- Closes the gap above a cabinet's opening, between the front wall and a sliding sash, so that little air slips past the shut sash.
- Datum: the PP wall's front face, at the middle of the opening's top edge.
- The sash's pane is 1170 mm wide, with its back face 23 mm in front of the wall. Beside the pane the sash's back face is at 28 mm.
- Two 16 mm belts run upright 620 mm either side of the middle, also 23 mm out.
- The sash slides 500 mm up and may shift 1 mm toward the wall. It must never rub.
- Screw heads on the pane, 8 mm across and 3.1 mm high, pass at 115, 345 and 575 mm either side of the middle.
- The sash guides' inner faces are 645 mm either side of the middle.
- Wiped with water and isopropanol. No load but its own weight.
- 20 a year.

This is a strip that must come close to a moving pane without touching it. It reaches 21.5 mm out from the wall. That leaves 1.5 mm to pane and belts, and still 0.5 mm when the sash shifts inward.

The screw heads stand out 3.1 mm and would strike a straight edge. Six round notches of 18 mm diameter, centred on the plane of the pane's back, let them through with more than 4 mm to spare at the sides. At the notches 14 mm of the strip remains.

The length is 1288 mm, 1 mm short of each guide. With the notches counted, the open area falls to about a tenth of what it was.

It is routed from 10 mm PP sheet, so outline and notches come from one set-up, and it welds straight to the PP wall.

The model, in CadQuery:

```python
"""Lintel. Reaches out to the pane, whose screw heads pass its notches."""

import cadquery as cq

SIDES = (-1, 1)
WALL = 10
THIN = 5
BAY_X = 1400
GUIDE_RAIL_W = 55
SASH_Y = -38
LINTEL_W = 21.5
LINTEL_NOTCH = 18
PANE_SCREWS = [(230 * i - 575, 340 * s) for i in range(6) for s in SIDES] + [(575 * s, 115 * t) for s in SIDES for t in SIDES]

BETWEEN_GUIDES = BAY_X - 2 * (GUIDE_RAIL_W + 1)

notches = (
    cq.Workplane("XY")
    .pushPoints(sorted({(x, SASH_Y + WALL + THIN) for x, _ in PANE_SCREWS}))
    .circle(LINTEL_NOTCH / 2)
    .extrude(WALL)
)

lintel = (
    cq.Workplane("XY")
    .center(0, -LINTEL_W / 2)
    .rect(BETWEEN_GUIDES, LINTEL_W)
    .extrude(WALL)
    .cut(notches)
)

result = lintel
```
